- The foot of a stacker's inner mast frame: it joins two rails and bears the lift cylinder between them. 60 a year.
- Rails: upright channels, 177.8 deep, flanges 63.5, wall 22.2 mm, open toward each other, 608 over their backs.
- Datum: the rails' front faces and lower ends.
- Cylinder: foot 114 mm square, centred between the rails, 108 behind the front. It pushes down with 90 kN and is held by an M12 bolt from below.
- Under the cylinder lies a seat plate, 472 × 168 × 25.4 mm, made one with this part along its edges.
- Room: the next frame's floor is 4 mm below the rails' ends, with a 44 mm hole under the cylinder's bolt, whose head is 7.5 mm high. Inside the channels a roller comes down to 28.7 mm above the rails' ends.
- Indoors, every lift.

This is a short, wide beam with the cylinder in its middle. It is laser-cut from 25.4 mm S355, the thickness that still fits under the roller, and lies flush with the rails' ends.

Between the flanges it is 481 mm long and 177.8 wide. With the load spread over the cylinder's foot, the moment is 45 kN × 212 mm = 9.5 kN m. Together with the seat plate the section is 50.8 mm deep, and the stress about 144 MPa at the bolt hole. Alone, the plate would be too weak, so the weld between the two has to hold.

At each end a tongue reaches into the channel as far as its web, with 0.5 mm to each flange. The weld can then lead the load into the web as well as the flanges. Square edges would leave it no room there: the underside is flush with the rails' ends, and over the tongue the roller leaves 3.3 mm, too little for a full fillet along the web. So the lower edges at both ends, tongues included, have an 8 mm bevel at 45 degrees, and are welded from below and ground flush; on top, fillets go along the flanges only. A 13.5 mm hole takes the cylinder's bolt.

The model, in build123d:

```python
"""Inner sole. Between the rails, with a tongue in each channel.
x = 0 lies 730 ahead of the rails' front faces, y = 0 midway between the rails, and z = 0 at their lower ends."""

from build123d import *

T25 = 25.4
CLEAR = {4: 4.5, 5: 5.5, 6: 6.6, 8: 9, 10: 11, 12: 13.5, 16: 17.5, 20: 22}
EDGE_BREAK, HAND_HOLE = 0.5, 100  # cut edges that a hand meets are ground off at 45 degrees before painting
MAST_HALF = 440
RAIL_X = 730
RAIL_DEPTH = 177.8
RAIL_WIDTH = 63.5
RAIL_WALL = 22.225
RAIL_REAR = RAIL_X + RAIL_DEPTH
STAGE = 68
MIDDLE_HALF, INNER_HALF, CARRIER_HALF = (MAST_HALF - k * STAGE for k in (1, 2, 3))
CENTRE_RAM_X = 838
BEVEL = 8  # at 45 degrees, for the welds to the rails from below, which are ground flush
CUT = Mode.SUBTRACT


def shape_of(points):
    """A face from corners; a third number rounds that corner."""
    face = Face(Wire.make_polygon([(p[0], p[1], 0) for p in points]))
    for p in points:
        if len(p) > 2 and p[2]:
            face = face.fillet_2d(p[2], [face.vertices().sort_by_distance((p[0], p[1], 0))[0]])
    return face


def outline(*points, mode=Mode.ADD):
    add(shape_of(points), mode=mode)


def panel(x0, x1, y0, y1, r=0, mode=Mode.ADD):
    outline((x0, y0, r), (x1, y0, r), (x1, y1, r), (x0, y1, r), mode=mode)


def holes(d, *points):
    with Locations(*points):
        Circle(d / 2, mode=CUT)


def broad_faces(piece, t):
    """The flat faces of the sheet itself, without those that were cut through it."""
    return [face for face in piece.faces().filter_by(GeomType.PLANE) if 2 * face.area / sum(edge.length for edge in face.edges()) > t]


def cut_edges(piece, t):
    """The edges round the outline and the windows of a flat piece of sheet; holes too small for a hand are left out."""
    faces = [(face, face.edges()) for face in piece.faces()]
    square = lambda edge: abs(Vector.dot(*(face.normal_at(edge @ 0.5) for face, rim in faces if edge in rim))) < 0.1
    small = lambda edge: edge.is_closed and 2 * edge.radius < HAND_HOLE
    return ShapeList(edge for face in broad_faces(piece, t) for edge in face.edges() if not small(edge) and square(edge))


with BuildPart() as plate:
    with BuildSketch():
        panel(RAIL_X, RAIL_REAR, RAIL_WIDTH - INNER_HALF, INNER_HALF - RAIL_WIDTH)
        panel(RAIL_X + RAIL_WALL + 0.5, RAIL_REAR - RAIL_WALL - 0.5, RAIL_WALL - INNER_HALF, INNER_HALF - RAIL_WALL, 6)
        holes(CLEAR[12], (CENTRE_RAM_X, 0))
    extrude(amount=T25)
    chamfer(cut_edges(plate, T25), EDGE_BREAK)
    for s in (-1, 1):  # the bevels at each end, cut as one groove that follows the rail
        for z in (-1, BEVEL + 1):
            deep, half = BEVEL - z, RAIL_DEPTH / 2
            tip, web, side = INNER_HALF - RAIL_WIDTH - deep, INNER_HALF - RAIL_WALL - deep, half - RAIL_WALL - 0.5 - deep
            corners = [(-half - 1, tip), (-side, tip), (-side, web), (side, web), (side, tip), (half + 1, tip), (half + 1, INNER_HALF), (-half - 1, INNER_HALF)]
            with BuildSketch(Plane.XY.offset(z)):
                outline(*[(RAIL_X + half + s * u, s * v) for u, v in corners])
        loft(ruled=True, mode=CUT)

result = plate.part
```
